- Job: fix the lower edge of a meter box's upper cover to a cross rail, with screws that are hidden once the lower cover is on.
- Datum: the line of the rail's two M5 threads, 125 mm left and right of centre, and the rail's front face.
- The upper cover's inner face lies 8.5 mm in front of the rail. It has two dimples, 4.5 mm in diameter and 0.5 high, 120 mm left and right and 47 mm above the line.
- The lower cover's inner face lies in the same plane and ends 26 mm above the line. Screw heads with washers need 4.9 mm and must stay behind it.
- The rail has two tabs, 12 mm wide, 95 mm left and right, with their tops 7.25 mm below the line. The upper cover should stand on them until it is screwed.
- The box mouth is 295 mm wide inside.
- Outdoor box, 4,000 a year.

The two faces to be joined are 8.5 mm apart, so the bracket is an offset strip of 1.5 mm galvanised steel, punched on a turret and given two brake bends. The upper band lies flat on the cover for spot welding. Two 5 mm holes fit over the dimples and place it.

Below that, the strip slopes back 7 mm over a height of 20 and lies flat on the rail. The screw heads then end 2.1 mm behind the lower cover. Without the step they would stand in its way.

The bracket is 280 mm wide, so one piece reaches both screws and stiffens the cover's lower edge. The screw holes are 6 mm, which gives an M5 screw 0.5 mm of play all round. The bottom edge is straight and ends 0.25 mm above the tabs' nominal tops, so the cover settles on them while the fitter starts the screws.

The model, in FreeCAD:

```python
"""Cover bracket. Lies along the upper cover's lower edge (x is up); it steps back behind the lower cover to the rail's screws.

x = 0 lies 231 mm below the line of the rail's threads. z = 0 is the upper cover's inner face, and the rail's front face
is at z = 8.5; RAIL_Y counts from the cover's outer face, 1.5 further forward.
"""

import FreeCAD as App
import Part
from FreeCAD import Vector

T, R = 1.5, 1.5  # 16 gauge sheet, inner bend radius
DIMPLE_X = 120
DIMPLE_Z = 278
DIMPLE_D = 4.5
BRACKET_W, BRACKET_Z = 280, (224, 247, 267, 287)
RAIL_Y = 10
RAIL_Z = 231
RAIL_SCREW_X = 125


def strip(points, width, t=T, r=R):
    """Sheet bent along a centre line in XZ, centred on y."""
    points = [Vector(x, 0, z) for x, z in points]
    runs = [(b - a).normalize() for a, b in zip(points, points[1:])]
    normals = [Vector(-d.z, 0, d.x) for d in runs]
    normals = [normals[0]] + normals + [normals[-1]]

    top, bottom, inner, outer = [], [], [], []
    for p, m, n in zip(points, normals, normals[1:]):
        mitre = (m + n) * (t / 2 / (1 + m.dot(n)))
        top.append(p + mitre)
        bottom.append(p - mitre)
        side = 1 if m.cross(n).y < 0 else -1  # the side the sheet bends towards
        inner.append(p + mitre * side)
        outer.append(p - mitre * side)

    outline = top + bottom[::-1]
    face = Part.Face(Part.makePolygon(outline + outline[:1]))
    face.translate(Vector(0, -width / 2, 0))
    sheet = face.extrude(Vector(0, width, 0))

    # the ends of the strip stay square
    for corners, radius in ((inner[1:-1], r), (outer[1:-1], r + t)):
        edges = [e for e in sheet.Edges
                 if any(e.CenterOfMass.distanceToPoint(c) < 1e-3 for c in corners)]
        sheet = sheet.makeFillet(radius, edges)
    return sheet


def pin(places, d, low, high):
    return [Part.makeCylinder(d / 2, high - low, Vector(x, y, low)) for x, y in places]


RAIL_HOLES = [(-RAIL_SCREW_X, 0), (RAIL_SCREW_X, 0)]

depths = (RAIL_Y - 1.5 * T,) * 2 + (T / 2,) * 2
bracket = strip(list(zip(BRACKET_Z, depths)), BRACKET_W)
holes = pin([(DIMPLE_Z, -DIMPLE_X), (DIMPLE_Z, DIMPLE_X)], DIMPLE_D + 0.5, 0, T)
holes += pin([(RAIL_Z, x) for x, _ in RAIL_HOLES], 6, 0, RAIL_Y)

result = bracket.cut(holes)
Part.show(result)
```
